Operators take sample parts out of a running robot cell in a drawer. You design the fixed housing it runs in. 120 a year.

Datum: x = 0 at the cell's outer wall, going inward; y = 0 at the drawer's middle; z = 0 at the slides' centre line.

- The drawer is 320 mm wide and its floor lies at z = −35. A slide 12.7 mm thick and 45 mm high runs on each side from x = 45 to 545, with M4 screws at x = 100 and 500.
- The housing passes through an upright sheet at x = 180 to 182. The opening is 349.8 mm wide and starts at z = −43.2.
- Two props touch its outer sides from x = 560 to 605.
- A magnetic lock stands at the inner end on a level face at z = −41, with M5 screws at x = 592, y = ±80. It pulls 500 N.

The drawer comes out 400 mm with 20 kg in it. Chips and coolant fall from above.

Slides and drawer add up to 320 + 2 × 12.7 = 345.4 mm, and the opening is 349.8 mm. That leaves room for 2 mm walls with 0.2 mm to spare on each side.

The housing is therefore one channel, laser cut from 2 mm DC01 and bent twice: 349.4 mm wide outside, 73 mm high and 580 mm long, from x = 35 to 615. One piece keeps the slides' two faces parallel without any setting. The floor's top is the lock's face at z = −41, and the drawer runs 6 mm above it, clear of small chips.

With the drawer out, coolant falls on the level floor, which reaches 145 mm past the sheet to the operators' side. On an unbroken floor some of it would run off there, at x = 35. A slot from x = 186 to 206 therefore crosses the whole floor and goes 5 mm up both walls, so that the coolant drops inside the sheet. The walls left there are 66 mm high and carry the 20 kg drawn out, 20 × 9.81 × 300 = 58 900 Nmm, at 58 900 / (2 × 2 × 66² / 6) = 20 MPa.

Pulled out, 20 kg sits about 300 mm in front of the upright sheet. The props, some 400 mm behind it, hold the tail down with 20 × 9.81 × 300 / 400 = 147 N. Housing, sheet and props are welded together.

The slides get 4.5 mm holes. The lock gets two 6.4 mm holes for M5 clinch nuts, pressed in from below.

The part in CadQuery (millimetres):

```python
"""Drawer housing. Here the drawer's middle is y = 1945 and the slides' centre line z = 935; x is as in the brief."""

import cadquery as cq

CLEAR = {4: 4.5}  # ISO 273, medium
CLINCH_NUT = {5: 6.4}

MAGNET_SCREWS = [(-80, -20), (80, -20)]
MAGNET_PLATE_THICK = 12

DRAWER_Y = (1785, 2105)
DRAWER_Z = (900, 965)
DRAWER_X = (0, 560)
SLIDE_THICK = 12.7
HOUSING_Y = (DRAWER_Y[0] - SLIDE_THICK - 2, DRAWER_Y[1] + SLIDE_THICK + 2)
SLIDE_Z = 935
HOUSING_SCREWS = [(x, SLIDE_Z) for x in (100, 500)]
DRAWER_LOCK = (DRAWER_X[1] + MAGNET_PLATE_THICK, sum(DRAWER_Y) / 2)
HOUSING_X = (35, 615)
THICK = 2
DRAIN_X, DRAIN_UP = (186, 206), 5  # a slot just inside the upright sheet drops the coolant; it goes so far up the walls from the floor's top

(near, far), low = HOUSING_Y, DRAWER_Z[0] - 8
length, width, height = HOUSING_X[1] - HOUSING_X[0], far - near, DRAWER_Z[1] - low
middle = sum(HOUSING_Y) / 2

# The bent sheet: a channel along x, open at the top and both ends
inside = (
    cq.Workplane("XY", origin=(HOUSING_X[0], middle, low + THICK))
    .box(length, width - 2 * THICK, height - THICK, centered=(False, True, False))
    .edges("|X and <Z")
    .fillet(THICK)
)
part = (
    cq.Workplane("XY", origin=(HOUSING_X[0], middle, low))
    .box(length, width, height, centered=(False, True, False))
    .edges("|X and <Z")
    .fillet(2 * THICK)
    .cut(inside)
)

# Screws to the slides, through both walls
slide_holes = (
    cq.Workplane("XZ", origin=(0, far + 1, 0))
    .pushPoints(HOUSING_SCREWS)
    .circle(CLEAR[4] / 2)
    .extrude(width + 2)
)

# Clinch nuts for the magnet, in the floor
nut_holes = (
    cq.Workplane("XY", origin=(0, 0, low - 1))
    .pushPoints([(DRAWER_LOCK[0] - v, DRAWER_LOCK[1] - u) for u, v in MAGNET_SCREWS])
    .circle(CLINCH_NUT[5] / 2)
    .extrude(THICK + 2)
)

(start, end), top = DRAIN_X, low + THICK + DRAIN_UP
drain = (
    cq.Workplane("XY", origin=(start, middle, low - 1))
    .box(end - start, width + 2, top - low + 1, centered=(False, True, False))
)

result = part.cut(slide_holes).cut(nut_holes).cut(drain)
```
